The top of a drone motor's rotor joins magnets, shaft and propeller. Heights are from the motor's mounting face.

- **Shaft:** 12 mm, pressed in, with a 14 mm collar whose underside is at 42. The collar also centres the propeller.
- **Propeller:** lies on the top face; four M4 screws on a 32 mm circle.
- **Upper bearing:** its inner ring ends at 30. A wave washer, 15.4 mm across, must be squeezed to 0.6 mm on it.
- **Steel ring:** 92 mm outside, 89 mm bore, top edge at 32, bonded on. The magnets inside it end at 28.5.
- **Stay clear of:** windings up to 31, between radii 29 and 40, and a fixed tube 31 mm across up to 33, with a 24 mm bore. A circlip sits in that bore from 30 to 31.2; it is 20.6 mm inside, and its lugs come to about 8.2 mm from the axis.

Up to 4,700 rpm, 130 N of lift, 4 N m. Hot air must escape. Used wet. We make 800 yearly.

Torque runs from the ring straight to the propeller, so the bell carries it and the shaft does not. At 4,700 rpm everything must be concentric. I turn the ring's spigot and the shaft's bore in one chucking, from 6061 bar, and anodise the part.

The top is a shallow cone, from height 42 at the propeller's 40 mm seat to 38 at the rim. Its ceiling at 36 clears the windings by 5 mm. In the middle a pad comes down to 34, which gives the M4 threads 8 mm of depth and still passes 1 mm over the fixed tube. The threads run right through, partly above that tube: a propeller screw that reaches 9 mm below the seat hits it and stops the rotor. Choose screws that reach 8 mm at most.

A 15.5 mm hub reaches down inside that tube to 30.6 and squeezes the wave washer. Lift pushes the bell up against the shaft's collar, so the press fit does not hold it alone.

Twelve shallow cuts break through the rim just under the ceiling, and hot air leaves there.

The part in CadQuery (millimetres):

```python
"""Motor bell."""

import cadquery as cq

LEAD_IN = 0.5
MOTOR_D, RING_WALL, RING_Z = 92, 1.5, (7.5, 32)
MAGNET_Z = (9.5, 28.5)
BEARING_BORE = 12
BEARING_W = 6
BEARING_Z = (5, 24)
BELL_RIM_Z, BELL_TOP_Z, BELL_FLAT_D, BELL_BORE = 38, 42, 40, 85
BELL_CEILING, BELL_PAD_Z, BELL_PAD_D, BELL_HUB_D = 36, 34, 41, 15.5
VENTS, VENT_H, VENT_DEPTH, VENT_SAW = 12, 2.5, 4, 40
PROP_CIRCLE = 32
RING_GLUE = 0.06
PRELOAD_GAP = 0.6


def half_section(*corners):
    """The half section of a round piece, as (radius, z)."""
    return cq.Workplane("XZ").polyline(corners).close()


GROOVE_Z = BEARING_Z[1] + BEARING_W
HUB_Z = GROOVE_Z + PRELOAD_GAP

rim, spigot = MOTOR_D / 2, MOTOR_D / 2 - RING_WALL - RING_GLUE / 2
bell = half_section(
    (BEARING_BORE / 2, HUB_Z), (BELL_HUB_D / 2, HUB_Z), (BELL_HUB_D / 2, BELL_PAD_Z), (BELL_PAD_D / 2, BELL_PAD_Z), (BELL_PAD_D / 2, BELL_CEILING),
    (BELL_BORE / 2, BELL_CEILING), (BELL_BORE / 2, MAGNET_Z[1]), (spigot - LEAD_IN, MAGNET_Z[1]), (spigot, MAGNET_Z[1] + LEAD_IN), (spigot, RING_Z[1]),
    (rim, RING_Z[1]), (rim, BELL_RIM_Z - 0.5), (rim - 0.5, BELL_RIM_Z), (BELL_FLAT_D / 2, BELL_TOP_Z),
    (BEARING_BORE / 2 + 0.3, BELL_TOP_Z), (BEARING_BORE / 2, BELL_TOP_Z - 0.3),
).revolve(360, (0, 0), (0, 1))

vent_saw = (
    cq.Sketch()
    .parray(rim - VENT_DEPTH + VENT_SAW / 2, 0, 360, VENTS)
    .circle(VENT_SAW / 2)
    .reset()
    .clean()
)
vents = cq.Workplane("XY", origin=(0, 0, BELL_CEILING)).placeSketch(vent_saw).extrude(-VENT_H)

result = (
    bell.cut(vents)
    .faces(">Z")
    .workplane(origin=(0, 0, BELL_TOP_Z))
    .polarArray(PROP_CIRCLE / 2, 45, 360, 4)
    .hole(4)
)
```
